Each front leg of our aircraft is a flat spring, 20 mm wide and 5 thick, lying on the end of a belly beam. We need the lower half of the clamp that holds the two together.

Take the leg's mid-thickness as datum, with "up" out of its upper face. The beam's end lies directly under the leg, 20 mm wide and 5.5 thick, so its underside is at -8 mm. That underside has a flat only 10.2 mm long, measured along the leg. Above the leg lies a loose pressure plate, 35 mm across and 5 thick, with two 4.5 mm holes 27.5 mm apart for M4 x 16 screws. The plate must press on the leg and nothing else.

A hard landing levers the leg up against the plate with about 1.7 kN. Dealers change legs from outside with a hex key. The part sits in rain and mud. We need 400 a year.

The part has to pass under the beam and come up at both sides, so it is a U. I saw 35 mm lengths from 15 x 10 mm aluminium flat bar; 10 mm is what the flat on the beam allows. One slot, 20.2 mm wide, then makes the U and guides leg and beam between its cheeks.

The cheeks stop at +1.5 mm, 1 mm below the leg's upper face, so the plate always bears on the leg. They are tapped M4. A 16 mm screw passes the 5 mm plate and the gap, and has 10 mm of thread left.

The web under the beam is 5.5 mm thick. Tightened to 0.8 N m, each screw pulls about 1 kN, 13.75 mm from the middle, while the beam presses across 20 mm. That bends the web with 8.8 N m, or about 175 MPa, and 6061-T6 yields at about 270. A hard landing asks 850 N of each screw, less than it already pulls, so it adds little. The 3 N m usual for an M4 screw would pull 3.75 kN and bend the web for good, so dealers need a hex key that slips at 0.8 N m. Screws tightened so lightly can shake loose in flight, so each also takes a drop of low-strength thread locker, which a plain hex key still undoes.

CAD program (FreeCAD, mm):

```python
"""Leg bracket. Passes under the beam's end, and its cheeks flank the leg. y is up from the leg's mid-thickness, and z runs along the leg."""

import FreeCAD as App
import Part
from FreeCAD import Vector

SIDES = (1, -1)  # left, right
FAR = 1500
LEG_W = 20
LEG_T = 5
LEG_CLAMP = (35, 5, 10)
LEG_CLAMP_GAP = 1
LEG_SCREW_X = 13.75
SEAT_T = 5.5
BRACKET_WEB = 5.5


def block(xs, ys, zs):
    """A box between limits."""
    (x0, x1), (y0, y1), (z0, z1) = xs, ys, zs
    return Part.makeBox(x1 - x0, y1 - y0, z1 - z0, Vector(x0, y0, z0))


def both_ways(size):
    return -size / 2, size / 2


BRACKET_TOP, BRACKET_FLOOR, BRACKET_SLOT = LEG_T / 2 - LEG_CLAMP_GAP, -LEG_T / 2 - SEAT_T, LEG_W + 0.2
LEG_SCREWS = [Vector(s * LEG_SCREW_X, LEG_T / 2 + LEG_CLAMP[1], 0) for s in SIDES]

part = block(both_ways(LEG_CLAMP[0]), (BRACKET_FLOOR - BRACKET_WEB, BRACKET_TOP), both_ways(LEG_CLAMP[2]))
part = part.cut(block(both_ways(BRACKET_SLOT), (BRACKET_FLOOR, FAR), (-FAR, FAR)))
for place in LEG_SCREWS:
    part = part.cut(Part.makeCylinder(4 / 2, 30, place, Vector(0, -1, 0)))

result = part
Part.show(result)
```
